Seal wanted between the cylinder head and valve plate of a dry vacuum pump. There are two heads per pump, so 20,000 a year, plus spares for the seal change every 6,000 hours.

The head has an intake chamber and an exhaust chamber side by side. The seal must part them from each other and from the outside air, with up to 95 kPa across it.

It lies in a groove in the plate, 2.7 mm wide and 1.5 mm deep. The groove's centre line is a rectangle of 102 x 83 mm with 6 mm corners. A straight branch runs along the middle of the 102 mm length, and at the centre it opens into a ring of 9 mm diameter round a screw. The head is bolted down until metal meets metal over the groove.

Air is clean and dry. We estimate 80 °C at the heads, and cold starts are at -5 °C. Fitting is by hand, from above.

Two chambers and the outside must be sealed at once, so the gasket is one piece: a loop, a bar between the chambers, and a ring where the groove passes round the screw. Separate cords would leave butt joints at the branches, and each could leak.

It is compression moulded in silicone, which stays elastic from -5 °C to well above the 80 °C expected.

The section is 1.7 mm wide and 2 mm high. It stands 0.5 mm out of the groove, and the head squeezes it by 25% before metal meets metal. The bolts therefore cannot crush it further, and the squeeze does not depend on the fitter.

Rubber keeps its volume, so it needs room to bulge. The section of 3.4 mm² goes into a groove of 4.05 mm², which is 84% full. Squeezed to 1.5 mm, the cord grows to about 2.3 mm wide and still clears the groove's walls.

The model, in OpenSCAD:

```openscad
// Head gasket.

$fn = 96;

CORD = 2;
GASKET_L = 102;
GASKET_W = 83;

module rounded_rectangle(length, width, r) {
    offset(r = r)
        square([length - 2 * r, width - 2 * r], center = true);
}

// A loop with a bar between the two chambers; the bar rings the inlet reed's screw.
module gasket_outline(width) {
    difference() {
        union() {
            difference() {
                rounded_rectangle(GASKET_L + width, GASKET_W + width, 6 + width / 2);
                rounded_rectangle(GASKET_L - width, GASKET_W - width, 6 - width / 2);
            }
            square([GASKET_L, width], center = true);
            circle(r = 4.5 + width / 2);
        }
        circle(r = 4.5 - width / 2);
    }
}

linear_extrude(height = CORD)
    gasket_outline(1.7);
```
